Dust mustn't slip round the edge of the HEPA filter in a robot vacuum's bin, or it ends up in the fan. Close that edge.

The filter's face is a slight trapezium: 126 mm wide at the bottom, 127.6 at the top and 46.4 high, with a border 2 mm wide round the paper. It stands on the bin's floor. The bin leaves 0.2 mm at each side and 0.1 under its cover, and its walls taper with the filter. A coarse filter stands 4.2 mm ahead of the HEPA's face.

The owner pulls the filter up by hand and pushes it back, so whatever you add has to come out with it and slide in easily. The pressure across it is at most about 800 Pa. One per machine, 50,000 a year.

The gaps are small but vary with two mouldings and a paper cartridge, so the seal has to give a lot at little force. Soft foam does; rubber of the same size would make the filter hard to push in.

I cut a frame from 4 mm sheet and glue it to the front of the filter, so the two come out together. It fills the room up to the coarse filter but for 0.2 mm. Its outline stands 1 mm past the filter at the sides and 0.8 at top and bottom. The bin's walls, floor and cover squeeze it by 0.7 to 0.8 mm all round, and the suction across it is far too weak to open that.

The window matches the inside of the filter's 2 mm border: it leaves all that width for glue and covers no paper. A steel-rule die cuts both outlines.

The part in FreeCAD (millimetres):

```python
"""Filter seal."""

import math
import FreeCAD as App
import Part
from FreeCAD import Vector

WALL = 2
FLOOR_TOP = 12.5
BIN_TOP = 61
BIN_DRAFT = 1
FILTER_SEAL_T, FILTER_SEAL = 4, ((2, 2), (-1, -0.8))  # the seal's window and edge, inside the filter's outline across and in height
FILTER_Z, FILTER_HALF = (FLOOR_TOP + WALL, BIN_TOP - 0.1), 63


def slope(height, draft):
    return abs(height) * math.tan(math.radians(draft))


FILTER_H = FILTER_Z[1] - FILTER_Z[0]


def filter_corners(inset, lower):
    """In a filter's own plane, about its middle; they follow the bin's draft."""
    low, wide, high = FILTER_HALF - inset, FILTER_HALF + slope(FILTER_H, BIN_DRAFT) - inset, FILTER_H / 2 - lower
    return [(-low, -high), (low, -high), (wide, high), (-wide, high)]


def filter_outline(inset=0, lower=0):
    points = [Vector(x, y, 0) for x, y in filter_corners(inset, lower)]
    return Part.Face(Part.makePolygon(points + points[:1]))


way = Vector(0, 0, FILTER_SEAL_T)
seal = filter_outline(*FILTER_SEAL[1]).extrude(way)
seal = seal.cut(filter_outline(*FILTER_SEAL[0]).extrude(way))

result = seal
Part.show(result)
```
